On a traditional bath mixer the bought valve units stand bare between barrel and handle. This piece dresses one of them. Heights are from the barrel's front face.

- The valve has a collar with an M24x1 male thread from 0 to 4.5 mm, a hexagon 17 mm across flats up to 9.5 mm, and a 12.4 mm nose up to 16.5 mm. A spindle 8 mm thick goes on through the middle.
- The barrel behind is 29 mm in diameter, and the piece should look like its continuation.
- The handle turns in front, its 16.8 mm underside at 21 mm. The two must not touch.
- It is taken off by hand, without tools, to service the valve.
- No load beyond a wiping hand; hot splashes and bathroom cleaners.
- 40,000 a year, chromed to match.

A round sleeve with a thread inside is lathe work, so it is turned from CW617N brass bar, then polished and chromed.

The length is 20.5 mm, which leaves 0.5 mm under the handle. The foot is 28.2 mm across, just inside the barrel's edge. From there the outline runs up as a bell, draws in to an 18 mm neck and ends in a 19.8 mm rim under the handle.

Inside, the M24x1 thread is 4.5 mm long and ends in a 2 mm relief, so the tool can run out. Next comes a 20.4 mm room, which clears the hexagon's corners by 0.4 mm, and a 13 mm hole for the nose. The wall is thinnest at the thread relief, about 1.3 mm, which is enough for a piece that carries nothing. It screws on by hand.

CAD program (FreeCAD, mm):

```python
"""Valve shroud."""

import math
import FreeCAD as App
import Part
from FreeCAD import Vector

FINE_RELIEF_L = 2
HEAD_NOSE = 12.4
COLLAR_D, COLLAR_L, HEX_AF, HEX_L = 24, 4.5, 17, 5
SHROUD_L = 20.5
SHROUD = [(14.1, 0), (14.1, 2.2, 1), (13.4, 3.6, 1.5), (13.7, 9.5, 5), (9, 14.5, 2), (9, 16.6, 1), (9.9, 18, 1), (9.9, SHROUD_L, 0.8)]


def outline(points):
    """A face through corners (x, y), or (x, y, radius) where they are rounded."""
    corners = [Vector(p[0], 0, p[1]) for p in points]
    bends = []
    for i, (x, y, *radius) in enumerate(points):
        corner = corners[i]
        if radius:
            r = radius[0]
            back = (corners[i - 1] - corner).normalize()
            ahead = (corners[(i + 1) % len(corners)] - corner).normalize()
            half = back.getAngle(ahead) / 2
            start = corner + back * (r / math.tan(half))
            middle = corner + (back + ahead).normalize() * (r / math.sin(half) - r)
            end = corner + ahead * (r / math.tan(half))
            bends.append((start, middle, end))
        else:
            bends.append((corner,))
    edges = []
    for i, bend in enumerate(bends):
        edges.append(Part.LineSegment(bends[i - 1][-1], bend[0]).toShape())
        if len(bend) == 3:
            edges.append(Part.Arc(*bend).toShape())
    return Part.Face(Part.Wire(edges))


def socket(d, depth, relief):
    """The side of a female thread from its mouth at z = 0 to the relief at its floor."""
    return [(d / 2, 0), (d / 2, depth - relief), (d / 2 + 0.15, depth - relief), (d / 2 + 0.15, depth)]


def shroud_bore(nose, length):
    """Inside a shroud: M24x1 for the collar, room for the hexagon, and the hole for the nose."""
    room, step = HEX_AF / math.sqrt(3) + 0.4, COLLAR_L + HEX_L + 0.7
    thread = socket(COLLAR_D, COLLAR_L + FINE_RELIEF_L, FINE_RELIEF_L)
    return [*thread, (room, thread[-1][1]), (room, step), (nose / 2 + 0.3, step), (nose / 2 + 0.3, length)]


bore = shroud_bore(HEAD_NOSE, SHROUD_L)

result = outline(SHROUD + bore[::-1]).revolve(Vector(0, 0, 0), Vector(0, 0, 1), 360)
Part.show(result)
```
